The landing runners of a drone are aluminium tubes with open, sawn ends. Each end needs a closure.

- Tube: 20 mm outside, 18 mm bore, cut square.
- Keep out grit and water, and cover the sharp edge where people take hold.
- Stay in through landings and van trips; it is never taken out.
- Foam sleeves hold the tube 6.5 mm off the ground, and the closure must not reach lower than the tube.
- Sun, rain, knocks against kerbs.
- 400 a year, with no money for tooling.

At 400 a year a mould is ruled out, so the plug is turned from ABS rod, which takes knocks and bonds well; black pigment slows the sun's damage.

The stem is 17.8 mm in the 18 mm bore: 0.1 mm all round for adhesive, which also seals. It is 14 mm long with a 1 mm lead-in chamfer. The head is 2 mm thick and exactly as wide as the tube, so it covers the sawn edge without catching or reaching lower; its rim is bevelled by 0.6 mm.

From the head it is hollowed, 13 mm wide and 12 mm deep. That takes out 1.7 g and leaves a wall of 2.4 mm and a closed floor of 4 mm. The hollow faces outward and can collect some dirt, but none gets into the tube.

The model, in CadQuery:

```python
"""Skid plug."""

import cadquery as cq

GLUE_GAP = 0.1
BAR_D = 20
TUBE_WALL = 1
PLUG_HEAD, PLUG_L, PLUG_DISH, PLUG_FLOOR = 2, 14, 13, 4

stem = BAR_D - 2 * TUBE_WALL - 2 * GLUE_GAP
head = cq.Workplane("XY").circle(BAR_D / 2).extrude(PLUG_HEAD).edges(">Z").chamfer(0.6)
plug = (
    cq.Workplane("XY")
    .circle(stem / 2)
    .extrude(-PLUG_L)
    .edges("<Z")
    .chamfer(1)
    .union(head)
    .faces(">Z")
    .workplane(origin=(0, 0, 0))
    .hole(PLUG_DISH, PLUG_HEAD + PLUG_L - PLUG_FLOOR)
)

result = plug
```
